- Carries and turns the two front wheels of a small toy car.
- Datum: the axle's middle, y along it.
- Support: plastic bores of 4.2 mm, open below, so the axle drops in from underneath. Their inner thrust faces lie at y = -16.4 and +16.4.
- Crown wheel, pushed on from the +y end: bore 4.96 mm from y = 5.3 to 10.3, then a step down to 4.3 mm. Its hub ends at y = 16.3 and runs against the thrust face there.
- Wheel hubs: blind bores of 3.96 mm, from 37.4 mm out to floors at 42.5 mm, both sides.
- Torque: about 121 N mm at stall. A child may press 10 N on one tyre, whose middle is 45.75 mm out.
- No loose collars; the axle needs a little end play. Floor dust and damp hands.
- 20,000 a year.

One thicker length does two jobs. The axle is 85 mm long and 4 mm thick, with a 5 mm barrel from y = -16.2 to 10.3. Its +y shoulder stops the crown wheel as it is pressed on. Its other end runs against the -y thrust face, so no collar is needed there. With 0.2 mm at that end and 0.1 mm behind the crown wheel's hub, the axle floats 0.3 mm. The +y end passes through the crown wheel's narrow step, and both 4 mm ends lie in the support's bores.

The hubs bottom on the axle's ends, which sets the track without a gauge. Both tips have a 0.25 mm chamfer to start the press.

With 10 N on one tyre, 29.4 mm beyond the thrust face, a 4 mm section sees 294 / 6.3 = 47 MPa, easy for mild steel.

I extrude both ends cold from 5 mm C10C wire and turn the shoulders square, which wastes less than turning 5 mm bar down, then knurl the seats for grip and zinc-plate it. Heading the barrel up from 4 mm wire would gather 41 mm of it, over ten diameters, and the wire would buckle.

The model, in FreeCAD:

```python
"""Drive axle. It stands along z with its -y end on z = 0; +z is the brief's +y, and the axle's middle lies at z = 42.5."""

import FreeCAD as App
import Part
from FreeCAD import Vector

PLAY = 0.2  # in plain bearings
AXLE = 4
AXLE_BARREL = 5
AXLE_LENGTH = 85
SHAFT_CHAMFER = 0.25
CROWN_STEP = 10.3
DOME_ROOM = 16.4
FREE_BARREL = AXLE_BARREL, AXLE_LENGTH / 2 - DOME_ROOM + PLAY, AXLE_LENGTH / 2 + DOME_ROOM - PLAY
DRIVE_BARREL = AXLE_BARREL, FREE_BARREL[1], AXLE_LENGTH / 2 + CROWN_STEP
length = AXLE_LENGTH
diameter = AXLE
barrel = DRIVE_BARREL

part = Part.makeCylinder(diameter / 2, length)
thick, start, end = barrel
part = part.fuse(Part.makeCylinder(thick / 2, end - start, Vector(0, 0, start))).removeSplitter()
rims = [e for e in part.Edges if min(abs(e.CenterOfMass.z), abs(e.CenterOfMass.z - length)) < 1e-4]
part = part.makeChamfer(SHAFT_CHAMFER, rims)

result = part
Part.show(result)
```
